Design the upright board at the narrow end of a wooden horn inside a gramophone cabinet. The datum is the middle of the cabinet's floor, at the board's rear face. A cast elbow of about 0.25 kg is fixed to that face. Its passage is 36 mm across, centred 23.5 mm up, and its two 3.5 mm wood screws, 32 mm to the left and right of that centre, enter the board by 11 mm. The horn's two sides and its roof butt against the front face, 12 mm ahead; the roof's underside is 43 mm up and it is 3 mm thick. The side walls' inner faces are 134 mm either side of the middle, and may be grooved up to 4 mm deep to hold the board. All joints must be airtight, in a room at 30 to 70 % humidity. 200 a year.

Airtight joints on all sides rule out a board that shrinks, so I use 12 mm plywood, routed to shape. It is 276 mm long: 268 between the walls and 4 mm into a groove at each end, where glue seals it and holds it upright.

I make it 60 mm high. The horn's roof ends against it between 43 and 46 mm up, so 14 mm stand above for a bead of glue.

The sound hole is 36 mm, the same as the elbow's passage, so there is no step at the joint. It spans 5.5 to 41.5 mm above the floor and lies wholly inside the horn's 43 mm. Two 2.5 mm pilots for the elbow's screws go right through, 32 mm either side of the centre; the screws stop 1 mm short of the front face.

CAD program (CadQuery, mm):

```python
"""Throat board."""

import cadquery as cq

BODY_W = 292
WALL = 12
HOUSING = 4
INNER_X = BODY_W / 2 - WALL
SPAN = 2 * (INNER_X + HOUSING)
THROAT_H = 60
THROAT_Z = 23.5
DUCT_OUT = 36
DUCT_SCREW_X = 32

THROAT_BORES = [(s * DUCT_SCREW_X, THROAT_Z) for s in (-1, 1)]

board = (
    cq.Workplane("XZ")
    .moveTo(0, THROAT_H / 2)
    .rect(SPAN, THROAT_H)
    .moveTo(0, THROAT_Z)
    .circle(DUCT_OUT / 2)
    .pushPoints(THROAT_BORES)
    .circle(2.5 / 2)
    .extrude(WALL)
)

result = board
```
